- The housing of a small LED spotlight, and its main path for heat: about 4 W must reach the air and the three metal arms behind it. The user takes hold of it to aim, so it has to stay under 70 °C in a 25 °C room.
- Datum: centre of the back's outside face.
- The arms end on that face, at 120 degrees. Each has an M2.5 screw at a radius of 27.8 mm and reaches out to 31.3 mm.
- A wire fitting with an 8 mm neck passes through the centre.
- Inside lie a 50 mm heat pad and a circuit board of 63 mm. A diffuser, 70.4 mm across at the mouth, closes the front, its face 23.8 mm from the datum.
- A hand may pull on the rim with 50 N.
- The other metal is brushed nickel. 80,000 a year.

Heat and volume both point to a drawn aluminium shell. I use 3003 alloy, 1 mm thick: it spreads the heat from the pad and costs one blank and a few press strokes.

The shell widens from 67 mm at the back to 73 at the mouth, over a depth of 23 mm. The board fits at the bottom, and the mouth's inside of 71 mm leaves 0.3 mm round the diffuser, which stands 0.8 mm proud.

The bottom edge has a 2.2 mm outside radius. That is 1.2 mm inside, little more than one thickness, and a punch with so sharp a nose can tear the sheet. So the cup is drawn with a 4 mm punch radius, four thicknesses, and a second stroke sets the edge to size before the rim is trimmed. The finished radius leaves the back flat out to a radius of 31.6 mm, and the arms, which reach 31.3, stand fully on it. That matters for heat as well as for strength.

The holes, 8.4 mm at the centre and three of 2.9 mm for the screws, are pierced after drawing so that they stay round and in place. The cup is brushed, then anodised to the tone of the nickel.

The part in CadQuery (millimetres):

```python
"""Cup."""

from math import sqrt
import cadquery as cq

ARMS = 3
SCREW_R = 27.8
SCREW_HOLE = 2.9
CUP_BACK_D = 67
CUP_MOUTH_D = 73
CUP_H = 23
CUP_T = 1
CUP_R = 2.2
CUP_SLOPE = (CUP_MOUTH_D - CUP_BACK_D) / 2 / CUP_H
CENTRE_HOLE = 8.4


def pot(d, floor, top, slope, radius):
    """One face of a drawn shell, as a solid: d across at the floor, with a round bottom edge."""
    return (
        cq.Workplane("XZ")
        .polyline([(0, floor), (d / 2, floor), (d / 2 + (top - floor) * slope, top), (0, top)])
        .close()
        .revolve(360, (0, 0, 0), (0, 1, 0))
        .faces("<Z")
        .edges()
        .fillet(radius)
    )


def cup_faces(top=CUP_H):
    inside_d = CUP_BACK_D + 2 * CUP_T * (CUP_SLOPE - sqrt(1 + CUP_SLOPE**2))
    return pot(CUP_BACK_D, 0, top, CUP_SLOPE, CUP_R), pot(inside_d, CUP_T, top, CUP_SLOPE, CUP_R - CUP_T)


def head_holes(centre, screws):
    return (
        cq.Workplane("XY")
        .circle(centre / 2)
        .polarArray(SCREW_R, 0, 360, ARMS)
        .circle(screws / 2)
        .extrude(CUP_H)
    )


outside, inside = cup_faces()
result = outside.cut(inside).cut(head_holes(CENTRE_HOLE, SCREW_HOLE))
```
